- Closes one side of a drive housing and keeps the shaft's bearing from moving out.
- Datum: the shaft's axis and the housing's side face.
- The bearing, a 6202 with a 35 mm outer ring, stands 2 mm out of the face. It needs about 0.2 mm of end play.
- The turning shaft, 15 mm thick, reaches 5 mm out. A retaining ring on it sweeps 22 mm across, and the bearing's inner ring is 21.4 mm.
- Four M6 threads in the housing, on a 49.5 mm square.
- A motor comes as near as 35.9 mm to the axis.
- Load: light side thrust from belts. Dry and indoors; 400 a year.

The bearing already stands proud, so it can centre the cap, and no separate spigot is needed. A recess of 35.1 mm fits round it. It is 2.2 deep against the 2 mm that stands out, which gives the 0.2 mm of end play.

A second recess, 28 mm wide and 6 deep, clears the inner ring and the retaining ring all round, and the shaft's end by 1 mm. The step between the two recesses bears on the outer ring alone.

I mill it from flat aluminium bar, 62 mm square and 8 thick, with the recesses cut first and the outside faced after turning over. That leaves 2 mm over the shaft's end, enough for a closed cover under light thrust. Its edge is 31 mm from the axis and clears the motor. Corners have a 5 mm radius, and four plain 6.6 mm holes take the screws.

The model, in CadQuery:

```python
"""Bearing cap."""

from math import radians, sin
import cadquery as cq

CLEAR = {3: 3.4, 4: 4.5, 5: 5.5, 6: 6.6}
BOLT_CIRCLE = 70  # through the four screws
BOLT_SQUARE = BOLT_CIRCLE * sin(radians(45))
CAP_W, CAP_T, CAP_R = 62, 8, 5
CAP_PILOT, CAP_ROOM, END_PLAY = 2, 6, 0.2  # the bearing stands CAP_PILOT proud of the housing and centres the cap
CAP_PLAY, RING_ROOM = 0.1, 28  # clears inner ring and retaining ring
SHAFT_BEARING_OUTSIDE = 35  # 6202

cap = (
    cq.Workplane("XY")
    .rect(CAP_W, CAP_W)
    .extrude(CAP_T)
    .edges("|Z")
    .fillet(CAP_R)
    .faces("<Z")
    .workplane(origin=(0, 0, 0))
    .hole(SHAFT_BEARING_OUTSIDE + CAP_PLAY, CAP_PILOT + END_PLAY)
    .faces("<Z")
    .workplane(origin=(0, 0, 0))
    .hole(RING_ROOM, CAP_ROOM)
    .faces("<Z")
    .workplane(origin=(0, 0, 0))
    .rarray(BOLT_SQUARE, BOLT_SQUARE, 2, 2)
    .hole(CLEAR[6])
)

result = cap
```
